Inside a tracker's base a slip ring must hang on the pan axis, with a small compass board close by. Design what carries them both, 300 a year.

Datum: the base's floor and the pan axis. The slip ring's body is 12.5 mm across and starts 2.8 above the floor. The underside of its 24 mm flange lies at 12.8, with two 3.4 mm holes at x ±9.3. The floor has M3 threads below them. Six leads leave the body toward the front.

The compass board is 20 x 11 x 1 and stands upright with its middle 6.5 above the floor, on two M2 screws 14.6 apart. The pan motor stands in front, 21 mm from the axis, so keep the board to the rear. There the wall is at 16.2 mm radius, and the board's plug needs 3 mm. The only load is the rotor's drag. Nothing magnetic, please.

Slip ring and bracket can share two screws. The bracket is a 12.8 mm high pillar between floor and flange, and the slip ring's own M3 screws pass through it into the floor.

PETG is non-magnetic, and the load is slight, so it is printed, standing on its foot and solid round the screws. The 12.9 mm bore gives the body 0.2 mm all round, inside a wall of 1.8 mm. The screw posts are 6.8 mm across, with 1.7 mm of wall outside each hole and 1.15 toward the bore. A 10 mm opening at the front runs the full height and lets the leads out, so the slip ring drops in from above with its wires attached.

At the rear a block 21 mm wide ends in a flat face 9 mm behind the axis. The compass board screws to it through two M2 inserts in 3 mm holes. That puts the board 30 mm from the motor's axis, with room for its plug before the wall.

The model, in OpenSCAD:

```openscad
// Slip ring bracket.

$fn = 96;

clear_2 = 2.2;
clear_3 = 3.4;
floor_z = 6.5;
slip_d = 12.5;
slip_flange_z = 19.3;
slip_screw_x = 9.3;
bracket_d = 16.5;
bracket_post_d = 6.8;
bracket_window = 8;
bracket_back = 9;
bracket_back_width = 21;
compass_z = 13;
compass_screw_x = 7.3;
print_play = 0.2;
eps = 0.01;

height = slip_flange_z - floor_z;

// A hole from z = 0 down, open at the top.
module drill(d, depth) {
    translate([0, 0, -depth])
        cylinder(d = d, h = depth + eps);
}

module profile() {
    difference() {
        union() {
            circle(d = bracket_d);
            hull()
                for (x = [-slip_screw_x, slip_screw_x])
                    translate([x, 0])
                        circle(d = bracket_post_d);
            translate([-bracket_back_width / 2, 0])
                square([bracket_back_width, bracket_back]);
        }
        circle(r = slip_d / 2 + print_play);
        // way for the leads
        translate([-bracket_window / 2 - 1, -bracket_d])
            square([bracket_window + 2, bracket_d]);
    }
}

difference() {
    linear_extrude(height = height)
        profile();

    for (x = [-slip_screw_x, slip_screw_x])
        translate([x, 0, height])
            drill(clear_3, height + eps);

    // compass screw seats
    for (x = [-compass_screw_x, compass_screw_x])
        translate([x, bracket_back, compass_z - floor_z])
            rotate([-90, 0, 0]) {
                drill(3, 3);
                drill(clear_2, 4);
            }
}
```
